This part is the hinge barrel of a suspension arm on an outdoor robot that weighs 151 kg loaded. The arm swings about 10° each way on a fixed 12.7 mm shaft.

Measured from the barrel's middle:
- The frame's shims face inward at 69 mm on each side.
- A flanged plastic bush goes into each end: 16 mm outside, 8 mm long, with a flange 21 mm across and 2.9 mm thick. Leave 0.2 mm of end play at each flange.
- The arm's two steel tubes, 16 or 19 mm across, are welded on at 44 mm each side.

Loads on the arm: 1.3 kN across the hinge in a drop, or a 77 Nm twist in the arm's plane when one wheel is pushed against a kerb. Wet and gritty. Quantity: 600 a year.

Length follows from the gap: 138 less two flanges of 2.9 and two plays of 0.2 leaves 131.8 mm. Mild steel tube suits the welded arm.

The outside is 22.2 mm on a 16 mm bore, so the wall is 3.1 mm. Strength alone would allow less: the twist puts 77 / 0.124 = 620 N on each bush, 18 mm outside the weld, and 11.2 Nm on a section modulus of 788 mm³ is about 14 MPa. The thicker wall is there for the welding heat, and gives the bush flange a broad face to seat on.

The ends are faced on the lathe, because they set the end play. The model shows the finished bore. The tube goes to the weld bored 15.5 mm, and is reamed right through to 16 mm afterwards, since the weld pulls the tube out of round and the two bushes must share one axis.

The model, in FreeCAD:

```python
"""Pivot tube."""

import FreeCAD as App
import Part
from FreeCAD import Vector

BULKHEAD_Y = 70
PIVOT_D = 22.225
BUSH_SEAT = 16
BUSH_FLANGE = 2.9
SHIM = (8.4, 22, 1)  # at each end of a pivot; 0.5 to 1.5 thick, chosen to fill the gap that welding leaves
PIVOT_SHAFT_L = 2 * (BULKHEAD_Y - SHIM[2])
PIVOT_TUBE_L = PIVOT_SHAFT_L - 2 * (BUSH_FLANGE + 0.2)
bore = BUSH_SEAT
outside = PIVOT_D
z0 = -PIVOT_TUBE_L / 2

tube = Part.makeCylinder(outside / 2, PIVOT_TUBE_L, Vector(0, 0, z0))
result = tube.cut(Part.makeCylinder(bore / 2, PIVOT_TUBE_L, Vector(0, 0, z0)))
Part.show(result)
```
